Each driven wheel of a classroom robot car needs a tyre that grips smooth floors, carries 2 N, or 13 N at rest when a pupil presses on the car, and pushes with 0.4 N up a ramp. It sits on a rim 26 mm wide, whose bed is 48 mm across between two flanges 52 mm across and 1.8 mm thick, and it must hold there without glue and come off by hand. The axle runs 33 mm above the floor; the car's deck comes within 34 mm of the axle's line, and screw heads stand 16 mm inboard of the wheel's middle. The car steers by turning its two wheels at different speeds. Yearly need: 6,000.

The axle height fixes the radius at 33 mm, which just passes the deck. A thermoplastic elastomer grips the floor, and it stretches enough to be stripped off the mould's core and pulled over the rim.

A bead behind each flange holds the tyre. At 46.6 mm it is 3 % smaller than the bed and so stays tight; to pass the 52 mm flange it stretches by 12 %. The tyre is as wide as the rim, 26 mm, well clear of the screw heads.

Between the beads it is hollow, with a wall of about 2.2 mm, which saves material and lets the tread give. Under a hand's push its side walls stand on the rim's flanges.

The tread falls by 1.7 mm from the middle to the sides. The car then rolls on the middle of each tyre, and the edges drag less as it turns. Three grooves run round it, crossed by 24 chevrons and shoulder notches. About 1 mm of wall is left under the middle groove, its thinnest place.

The part in CadQuery (millimetres):

```python
"""Tyre."""

import math
import cadquery as cq

TYRE_R, TYRE_W, TYRE_WALL = 33, 26, 2.2
TYRE_DROP, TYRE_SHOULDER = 1.7, 3  # fall of the crown at the side wall, and the radius there
TREAD_BLOCKS, TREAD_DEPTH, GROOVE_W, GROOVE_Z, CHEVRON = 24, 0.7, 1.1, 6.5, 35  # block tread of the moulded tyre
RIM_R = 26
RIM_W = 26
BARREL_R = 24
FLANGE_T = 1.8
BEAD_STRETCH = 0.7


def row(count, pitch):
    return [(k - (count - 1) / 2) * pitch for k in range(count)]


def tyre_room():
    """The hollow of the tyre, with a bead behind each flange of the rim."""
    half, seat, inner = TYRE_W / 2, RIM_W / 2 - FLANGE_T, TYRE_R - TYRE_WALL
    bead = BARREL_R - BEAD_STRETCH
    wall = [(inner - 1.1, half - 3.2), (inner - 2, half - 2.3), (inner - 2.8, half - 2.3), (bead, seat - 1.9), (bead, seat), (RIM_R + 0.1, seat + 0.2), (RIM_R + 0.1, half - 0.4), (RIM_R + 0.5, half), (0, half)]
    return (
        cq.Workplane("XZ")
        .moveTo(wall[0][0], -wall[0][1])
        .threePointArc((inner, 0), wall[0])
        .polyline(wall[1:] + [(r, -z) for r, z in wall[:0:-1]], includeCurrent=True)
        .close()
        .revolve(360, (0, 0, 0), (0, 1, 0))
    )


half, room = TYRE_W / 2, tyre_room()
crown = [(TYRE_R, GROOVE_W / 2), (TYRE_R - TYRE_DROP / 4, GROOVE_Z), (TYRE_R - TYRE_DROP, half), (0, half)]
lean, step = GROOVE_Z * math.tan(math.radians(CHEVRON)), GROOVE_W / math.cos(math.radians(CHEVRON))
floor = TYRE_R - TYRE_DROP / 4 - TREAD_DEPTH

# one pitch of the tread: a chevron, and a notch in each shoulder
chevron = (
    cq.Workplane("YZ")
    .workplane(offset=floor)
    .polyline([(lean / 2, -GROOVE_Z), (lean / 2 + step, -GROOVE_Z), (step - lean / 2, 0), (lean / 2 + step, GROOVE_Z), (lean / 2, GROOVE_Z), (-lean / 2, 0)])
    .close()
    .extrude(3)
)
notches = (
    cq.Workplane("XZ")
    .workplane(offset=0.6)
    .polyline([(floor, GROOVE_Z), (TYRE_R + 1, GROOVE_Z), (TYRE_R + 1, half + 0.5), (floor - 2.8, half + 0.5), (floor - 0.8, half - 2.2)])
    .close()
    .extrude(0.7 * GROOVE_W, both=True)
    .mirror("XY", union=True)
)
grooves = chevron.union(notches)
tread = (
    cq.Workplane("XY")
    .polarArray(0, 180 / TREAD_BLOCKS, 360, TREAD_BLOCKS)
    .eachpoint(lambda loc: grooves.val().moved(loc))
)

# three grooves run all round
rings = (
    cq.Workplane("XZ")
    .pushPoints([(floor - 0.1 + 3 / 2, z) for z in row(3, GROOVE_Z)])
    .rect(3, GROOVE_W)
    .revolve(360, (0, 0, 0), (0, 1, 0))
)

tyre = (
    cq.Workplane("XZ")
    .polyline(crown + [(r, -z) for r, z in crown[::-1]])
    .close()
    .revolve(360, (0, 0, 0), (0, 1, 0))
    .edges(">Z or <Z")
    .fillet(TYRE_SHOULDER)
    .cut(rings)
    .cut(room)
    .cut(tread)
)

result = tyre
```
